Inside a flat motor, four thin leads have to climb past a rotor that spins at 1,800 rpm, and this part keeps them off it. The rotor is 87 mm across and stands between 5.5 and 18.4 mm above the floor of a slot in the housing. The slot is 15 mm wide with 3.5 mm corners and reaches out to 47.6 mm from the axis. From 19.2 mm up it passes through a lid, where it starts 39 mm from the axis; a circuit board lies above, at 23.7 mm, and reaches 41 mm from the axis. The leads, up to 1.6 mm thick and 2.2 mm apart, come from the axis side along the floor, rise 46.7 mm from the axis and bend back over the board with a radius of 4.9 mm. Winding heat may reach 100 °C. The yearly need is 20.

There is little room between rotor and leads, so the guide is mainly a thin wall. Its inner face lies 44.6 mm from the axis, 1.1 mm clear of the rotor, and it is 1.1 mm thick. That leaves 0.2 mm to the thickest leads.

Sintered PA12 insulates, stands the heat and forms this small shape without a tool. Two side ribs, 2.6 mm wide, stiffen the wall and fill the slot's corners with 0.4 mm of play, leaving a 9 mm channel for the four leads.

The wall starts 4 to 5 mm above the floor, so the leads can pass under it and turn upward. At the top it slopes back toward the axis, where they bend over the board. The head widens to fill the lid's slot and ends 0.4 mm under the board, so the guide can rise no further. It slides in from above and is bedded in silicone together with the leads. Sintering can stray by 0.3 mm, so with only 0.1 mm of play a guide could jam or hold the board up; with 0.4 mm it slides in as printed, and the silicone fills the gap. Between the wall and the slot's end the leads have 1.9 mm, so a wall 0.3 mm astray still leaves the 1.6 mm they need. Pushed outward by all its play as well, it would leave only 1.2 mm (1.9 - 0.3 - 0.4) and pinch them, so the guide is set no farther out than leaves them free. If a wall 0.3 mm astray toward the rotor also stands inward by all its play, it is still 0.4 mm clear of the rotor (1.1 - 0.3 - 0.4), as long as it is upright. A loose guide can lean, so the rotor is turned by hand before the silicone sets. If it rubs, the guide is stood upright and held there until the silicone has set, with the leads still unpinched.

The part in build123d (millimetres):

```python
"""Lead guide. It slides down the slot between the leads and the rotor; its head fills the slot in the lid (here the back plate), under the board's edge.
The motor's axis is z, and z = 0 lies 2.5 below the slot's floor; the slot is on the -x side."""

from build123d import *

CASE_R = 49
FLOOR = 2.5
FLANGE_R = 36.5
BACK_Z = 21.7
BOARD_Z = 26.2
BOARD_R = 41
LEAD_PITCH = 2.2
LEAD_WAY_W, LEAD_WAY_R, LEAD_WAY_CORNER = 15, 47.6, 3.5
GUIDE_X, GUIDE_WALL, GUIDE_FOOT, GUIDE_PLAY = -44.6, 1.1, 7.5, 0.4      # the wall between the leads and the rotor; the play is more than sintering strays
CUT = Mode.SUBTRACT


def block(x, y, z, mode=Mode.ADD):
    with Locations((sum(x) / 2, sum(y) / 2, sum(z) / 2)):
        Box(abs(x[1] - x[0]), abs(y[1] - y[0]), abs(z[1] - z[0]), mode=mode)


def lead_way(r0, z0, z1, inset=0, mode=CUT):
    """The slot at the front through which the motor's leads rise."""
    with BuildSketch(Plane.XY.offset(z0)) as way:
        with Locations((-(r0 + LEAD_WAY_R) / 2, 0)):
            RectangleRounded(LEAD_WAY_R - r0 - 2 * inset, LEAD_WAY_W - 2 * inset, LEAD_WAY_CORNER - inset)
    extrude(way.sketch, z1 - z0, mode=mode)


LEAD_WAY_FROM = {"housing": FLANGE_R - 3, "back plate": BOARD_R - 2}

with BuildPart() as guide:
    back, half, top = GUIDE_X - GUIDE_WALL, 2 * LEAD_PITCH + 0.1, BOARD_Z - GUIDE_PLAY
    lead_way(LEAD_WAY_FROM["back plate"], FLOOR, top, GUIDE_PLAY, Mode.ADD)
    block((GUIDE_X, 0), (-LEAD_WAY_W, LEAD_WAY_W), (FLOOR, BACK_Z), CUT)
    with BuildSketch(Plane.XZ):
        Polygon((-CASE_R, FLOOR), (GUIDE_X, FLOOR), (GUIDE_X, GUIDE_FOOT - 1), (back, GUIDE_FOOT), (back, top - 2), (back + 1, top), (-CASE_R, top), align=None)
    extrude(amount=half, both=True, mode=CUT)

result = guide.part
```
